- Holds the hand and carries the frame of a one-hand tape dispenser.
- Datum: middle of the platform under the tape roll; x rear, y up, z across.
- Frame plate: bears on the end at z = -25, with 4.2 x 13 screws at (-13, 3), (6.5, 3), (26, 3) and a 4.1 locating hole at (16, -5). The plate is 1.5 thick.
- Load: 60 N along z on the plate at y = 87, pulling it off the platform.
- Tape gate: ears 21.2 wide on a 4 x 45 pin along z at (-24.5, 0), with a 7.4 spring coil round the pin. It opens 20° and needs a stop.
- A cap closes the end at z = 25: skirt 61 x 12 and 7 deep, two hooks 20 long, catching 17 deep, at (-3.5, 4.8) and (3.5, -4.8).
- A soft cover, 2 to 4 thick, lies over the grip.
- Palm 95 across. Loose tape may droop on the top, adhesive down.
- 100,000 a year.

One PP moulding does it all: platform, raked grip and flared foot. PP is tough and cheap, and TPE covers are made to bond to it.

The plate pries about the platform's lower edge, so the screws pull 60 × 95 / 11 = 518 N, or about 173 N each if shared equally. They bite in 8.4 mm bosses with 3.3 mm pilots. Creep there needs a test. A stem 3.6 across finds the plate's position.

The platform is 65 x 16 x 50, cored from both ends to 2 mm walls with a web between. Two lugs in the far end catch the cap's hooks. A 22 mm notch in the nose takes the gate; two ribs in it cradle the spring's coil and stop the gate's tail.

The grip is hollow, drawn through the foot, with 112 mm from platform to toe. Its stem is sunk for the soft cover, except for a flush window on each side that keys it. Twelve narrow ribs on top give drooping tape little to stick to.

The model, in FreeCAD:

```python
"""Handle."""

import FreeCAD as App
import Part
from FreeCAD import Vector
from math import cos, radians, sin, tan

LIFT = 120  # platform above the foot's toe
PLATE_T = 1.5
PLATFORM_L, PLATFORM_H, PLATFORM_W, PLATFORM_EDGE, WALL, DRAFT, BORE_DRAFT = 65, 16, 50, 0.5, 2, 0.6, 0.55
END_X = (PLATFORM_L - PLATFORM_H) / 2
RIBS, RIB_PITCH, RIB_W, RIB_H, RIB_L = 12, 4, 1.4, 0.9, 42
HANDLE_SCREWS, BOSS_D, PILOT_D, PILOT_L = ((-13, 3), (6.5, 3), (26, 3)), 8.4, 3.3, 12.5
LOCATOR_AT, LOCATOR_D = (16, -5), 3.6  # a stem that finds the handle's place on the main plate
NOTCH_W = 22
POCKET_X = -9
PIN_BORE = 4.2
PIN_LEAD = 1
CRADLE_R, CRADLE_SPAN, CRADLE_T = 3.9, 8.4, 1.6  # two ribs between the gate spring's legs seat its coil
MOUTH_L, MOUTH_H, POCKET_OUTSIDE = PLATFORM_L - 2 * WALL, PLATFORM_H - 2 * WALL, NOTCH_W / 2 + WALL + 0.5
CAP_DEPTH = 7
CAP_LEDGE = 0.3
HOOK_X = -3.5
HOOK_Y = 4.8
HOOK_W = 4.4
LUG_Z, LUG_ROOT = 8, 5.6  # the lugs in the platform that the cap's hooks catch behind
SECTION = [(0, 0), (0.07, 0.5), (0.2, 0.85), (0.42, 1), (0.68, 0.96), (0.83, 0.75), (0.94, 0.4), (1, 0)]  # share of length, of half width
SKIN_TOP, SKIN_STEP = -0.5, 5.5
SKIN = [(SKIN_TOP - k * SKIN_STEP, *row) for k, row in enumerate([  # front, rear, half width
    (-5, 31, 13.5), (-4.5, 32.5, 13), (-3.5, 34, 13), (-2, 35.5, 13), (0.5, 37.5, 13), (1, 39.5, 13), (0, 41, 13), (-1, 42.5, 13),
    (0.5, 44, 13), (3.5, 45, 13), (4, 46, 13), (3, 47, 13), (5.5, 47.5, 13), (8.5, 48.5, 13), (8.5, 49, 13), (7.5, 50, 13),
    (10, 51, 13), (12.5, 53.5, 13), (12.5, 56.5, 13.5), (11.5, 60, 14), (11.5, 63.5, 14.5), (11.5, 67, 15), (11.5, 70.5, 15.5), (11.5, 74, 16)])]
HOLLOW = [(-8.5, 1.8, 29.8, 8.6), (-122, 21, 54.5, 9.8)]  # y, front, rear, half width
FOOT_HOLLOW = [(-99, 14, 54, 11.4), (-122, 13.5, 68, 13.4)]
FOOT_TOE = (10.5, -120.5)
FOOT_TILT = 13.5
FOOT_H = 9.5
FOOT_EDGE = 1.2
GRIP_TOP = -16.5
NECK_BLEND = 5
WINDOW_FRONT = [(13.5, -24), (15, -33), (15.5, -41), (17, -49), (17.5, -57.5), (20, -65), (21.5, -72), (21.5, -79.5), (25, -87), (26, -93), (25, -98.5)]
WINDOW_REAR = [(39.5, -95), (36.5, -80), (34.5, -65), (32, -49), (29, -36), (25.5, -24)]
GATE_OPEN = 20
GATE_DROP = 6.5
GATE_TAIL = 13.5
GATE_STOP_Y = GATE_TAIL * sin(radians(GATE_OPEN)) - GATE_DROP * cos(radians(GATE_OPEN))

ORIGIN = Vector(0, 0, 0)
X_AXIS = Vector(1, 0, 0)
Y_AXIS = Vector(0, 1, 0)
Z_AXIS = Vector(0, 0, 1)


def drafted_block(a, b, length, draft, base, direction):
    """A block that measures a by b round its base point and narrows on all four sides along the direction."""
    inset = length * tan(radians(draft))
    block = Part.makeWedge(-a / 2, 0, -b / 2, inset - b / 2, inset - a / 2,
                           a / 2, length, b / 2, b / 2 - inset, a / 2 - inset)
    block.Placement = App.Placement(base, App.Rotation(Y_AXIS, direction))
    return block


def drafted_slot(length, width, height):
    """A block with round ends that stands on the XY plane and narrows upwards."""
    inset = height * tan(radians(DRAFT))
    reach, radius = (length - width) / 2, width / 2
    middle = Part.makeWedge(-reach, 0, -radius, inset - radius, -reach,
                            reach, height, radius, radius - inset, reach).rotated(ORIGIN, X_AXIS, 90)
    end = Part.makeCone(radius, radius - inset, height, ORIGIN, Z_AXIS, 180)
    right = end.rotated(ORIGIN, Z_AXIS, -90).translated(Vector(reach, 0, 0))
    left = end.rotated(ORIGIN, Z_AXIS, 90).translated(Vector(-reach, 0, 0))
    return middle.multiFuse([right, left]).removeSplitter()


def smooth_edge(points, start, end):
    """A cubic spline through the points at the parameters 0, 1, 2..., with these derivatives at its ends."""
    last = len(points) - 1
    inner = list(points)
    for _ in range(40):  # each round brings the poles several times closer
        inner[0] = (points[0] * 3 + start - inner[1]) * 0.5
        for i in range(1, last):
            inner[i] = (points[i] * 6 - inner[i - 1] - inner[i + 1]) * 0.25
        inner[last] = (points[last] * 3 - end - inner[last - 1]) * 0.5
    poles = [points[0], points[0] + start * (1 / 3), *inner[1:last], points[last] - end * (1 / 3), points[last]]
    curve = Part.BSplineCurve()
    curve.buildFromPolesMultsKnots(poles, [4] + [1] * (last - 1) + [4], [float(k) for k in range(last + 1)], False, 3)
    return curve.toShape()


def grip_body(rows):
    """A smooth solid through level sections; both halves lean in from the parting at z = 0."""
    wires = []
    for y, front, rear, half in rows:
        wires.append(Part.Wire([
            smooth_edge([Vector(front + u * (rear - front), y, side * w * half) for u, w in SECTION],
                        Vector(1.2, 0, side * 7), Vector(1.5, 0, -side * 6)) for side in (1, -1)]))
    return Part.makeLoft(wires, True, False, False, 8)


def above_foot(height):
    """All the space above a plane at this height over the tilted foot."""
    space = Part.makeBox(4 * LIFT, 2 * LIFT, 4 * LIFT, Vector(-2 * LIFT, height, -2 * LIFT))
    return space.rotated(ORIGIN, Z_AXIS, FOOT_TILT).translated(Vector(*FOOT_TOE, 0))


def stem():
    """The hard grip under the soft one lies midway between skin and hollow, so that both walls follow the finger scallops."""
    rows = []
    for y, *outer in SKIN[2:-2]:
        share = (y - HOLLOW[0][0]) / (HOLLOW[1][0] - HOLLOW[0][0])
        inner = [top + share * (bottom - top) for top, bottom in zip(HOLLOW[0][1:], HOLLOW[1][1:])]
        rows.append((y, *((a + b) / 2 for a, b in zip(outer, inner))))
    return grip_body(rows).common(above_foot(FOOT_H - WALL / 2))


def skin():
    return grip_body(SKIN).common(above_foot(0))


def grip_zone():
    """Where the soft grip lies: from the neck to the foot, less a window on each side."""
    front = [Vector(x, y, -PLATFORM_W / 2) for x, y in WINDOW_FRONT]
    rear = [Vector(x, y, -PLATFORM_W / 2) for x, y in WINDOW_REAR]
    front_curve = Part.BSplineCurve()
    front_curve.interpolate(front)
    rear_curve = Part.BSplineCurve()
    rear_curve.interpolate(rear)
    outline = Part.Wire([
        front_curve.toShape(),
        Part.LineSegment(front[-1], rear[0]).toShape(),
        rear_curve.toShape(),
        Part.LineSegment(rear[-1], front[0]).toShape(),
    ])
    window = Part.Face(outline).extrude(Vector(0, 0, PLATFORM_W))
    zone = Part.makeBox(80, LIFT, PLATFORM_W, Vector(-10, GRIP_TOP - LIFT, -PLATFORM_W / 2))
    return zone.cut(window).common(above_foot(FOOT_H))


def grip_hollow():
    return grip_body(HOLLOW).fuse(grip_body(FOOT_HOLLOW).cut(above_foot(FOOT_H - WALL)))


def gate_pocket():
    """The notch in the platform's nose, with a roof for the gate spring and two ribs that cradle its coil and stop the gate's tail."""
    spread = PLATFORM_L * tan(radians(DRAFT))
    notch = drafted_block(PLATFORM_H + 8 + spread, NOTCH_W + spread, PLATFORM_L / 2, DRAFT,
                          Vector(POCKET_X - PLATFORM_L / 2, 0, 0), X_AXIS)
    roof = drafted_block(10, NOTCH_W + 4, END_X + POCKET_X, DRAFT,
                         Vector(POCKET_X, MOUTH_H / 2 + 5, 0), Vector(-1, 0, 0))
    cradle = [
        drafted_block(10, CRADLE_T, END_X + POCKET_X, DRAFT,
                      Vector(POCKET_X, GATE_STOP_Y - 0.02 + 5, z), Vector(-1, 0, 0))
        for z in (-CRADLE_SPAN / 2, CRADLE_SPAN / 2)
    ]
    coil = Part.makeCylinder(CRADLE_R, NOTCH_W - WALL, Vector(-END_X, 0, (NOTCH_W - WALL) / 2), Vector(0, 0, -1))
    return notch.cut(roof).cut(cradle).fuse(coil)


def lug_windows():
    """The way through the web by which the far core forms the back of each lug."""
    length = LUG_Z + PLATFORM_W / 2
    spread = 2 * length * tan(radians(BORE_DRAFT))
    window = drafted_block(HOOK_W + 0.6 + spread, 3 + spread, length, BORE_DRAFT,
                           Vector(HOOK_X, LUG_ROOT - 1.5, -PLATFORM_W / 2), Z_AXIS)
    return [window, window.rotated(ORIGIN, Z_AXIS, 180)]


def platform_rooms():
    """What is cored from both ends of the platform, round the walls of the gate pocket and the screw bosses.
    A web is left in the middle, and two lugs for the cap."""
    half = PLATFORM_W / 2
    depth = NOTCH_W / 2 + WALL
    spread = 2 * depth * tan(radians(DRAFT))
    pocket_walls = drafted_block(PLATFORM_L + spread, 2 * PLATFORM_H + spread, depth, DRAFT,
                                 Vector(POCKET_X + WALL - PLATFORM_L / 2, 0, POCKET_OUTSIDE - depth), Z_AXIS)
    mouth = drafted_slot(MOUTH_L, MOUTH_H, CAP_DEPTH).rotated(ORIGIN, X_AXIS, 180).translated(Vector(0, 0, half))
    lug = Part.makeBox(HOOK_W, WALL, WALL, Vector(HOOK_X - HOOK_W / 2, HOOK_Y, LUG_Z))
    lugs = [lug, lug.rotated(ORIGIN, Z_AXIS, 180)]
    # turned so that the seam of each cone lies within the platform's wall
    bosses = [
        Part.makeCone(BOSS_D / 2, BOSS_D / 2 + half * tan(radians(DRAFT)), half, Vector(x, y, -half))
        .rotated(Vector(x, y, 0), Z_AXIS, 90)
        for x, y in HANDLE_SCREWS
    ]
    room = drafted_slot(MOUTH_L - 2 * CAP_LEDGE, MOUTH_H - 2 * CAP_LEDGE, half - WALL / 2)
    room = room.rotated(ORIGIN, X_AXIS, 180).translated(Vector(0, 0, half)).cut(pocket_walls)
    rooms = room.multiFuse([room.mirror(ORIGIN, Z_AXIS), mouth])
    return rooms.cut(lugs).multiFuse(lug_windows()).cut(bosses)


def handle_outside():
    """Platform and grip as one solid, with the ribs that keep the tape from sticking."""
    spread = PLATFORM_W * tan(radians(DRAFT))
    upper_half = Part.makeBox(4 * LIFT, 4 * LIFT, PLATFORM_W, Vector(-2 * LIFT, -2 * LIFT, 0))
    rib = drafted_slot(2 * RIB_H + spread, RIB_W + spread / 2, RIB_L / 2).rotated(ORIGIN, Z_AXIS, 90)
    ribs = [rib.translated(Vector((k - (RIBS - 1) / 2) * RIB_PITCH, PLATFORM_H / 2, 0)) for k in range(RIBS)]

    platform = drafted_slot(PLATFORM_L + spread, PLATFORM_H + spread, PLATFORM_W / 2)
    end = max(platform.Faces, key=lambda face: face.CenterOfMass.z)
    platform = platform.makeFillet(PLATFORM_EDGE, end.Edges)
    body = platform.fuse(skin().common(upper_half)).removeSplitter()

    # the seam between the grip and the underside of the platform
    seam_box = App.BoundBox(-10, -9, 1, 40, -1, 15)
    body = body.makeFillet(NECK_BLEND, [edge for edge in body.Edges if seam_box.isInside(edge.CenterOfMass)])

    foot = min(body.Faces, key=lambda face: face.CenterOfMass.y)
    foot_edge = max(foot.Edges, key=lambda edge: edge.CenterOfMass.z)
    body = body.makeFillet(FOOT_EDGE, [foot_edge])

    body = body.multiFuse(ribs).removeSplitter()
    return body.fuse(body.mirror(ORIGIN, Z_AXIS)).removeSplitter()


handle = handle_outside().cut(grip_zone()).fuse(stem())
for room in (grip_hollow(), platform_rooms(), gate_pocket()):
    handle = handle.cut(room)

locator_l = PLATFORM_W / 2 + PLATE_T
locator = Part.makeCone(LOCATOR_D / 2, LOCATOR_D / 2 + locator_l * tan(radians(DRAFT)), locator_l,
                        Vector(*LOCATOR_AT, -locator_l))
handle = handle.fuse(locator)

pin_bore = Part.makeCylinder(PIN_BORE / 2, PLATFORM_W, Vector(-END_X, 0, -PLATFORM_W / 2))
pin_lead = Part.makeCone(PIN_BORE / 2 + PIN_LEAD, PIN_BORE / 2 - 0.1, PIN_LEAD + 0.1,
                         Vector(-END_X, 0, -POCKET_OUTSIDE))
handle = handle.cut(pin_bore).cut(pin_lead)

for x, y in HANDLE_SCREWS:
    pilot_l = PILOT_L if x < POCKET_X else (PLATFORM_W - WALL) / 2
    pilot = Part.makeCone(PILOT_D / 2, PILOT_D / 2 - pilot_l * tan(radians(BORE_DRAFT)), pilot_l,
                          Vector(x, y, -PLATFORM_W / 2))
    handle = handle.cut(pilot)

result = handle.removeSplitter()
Part.show(result)
```
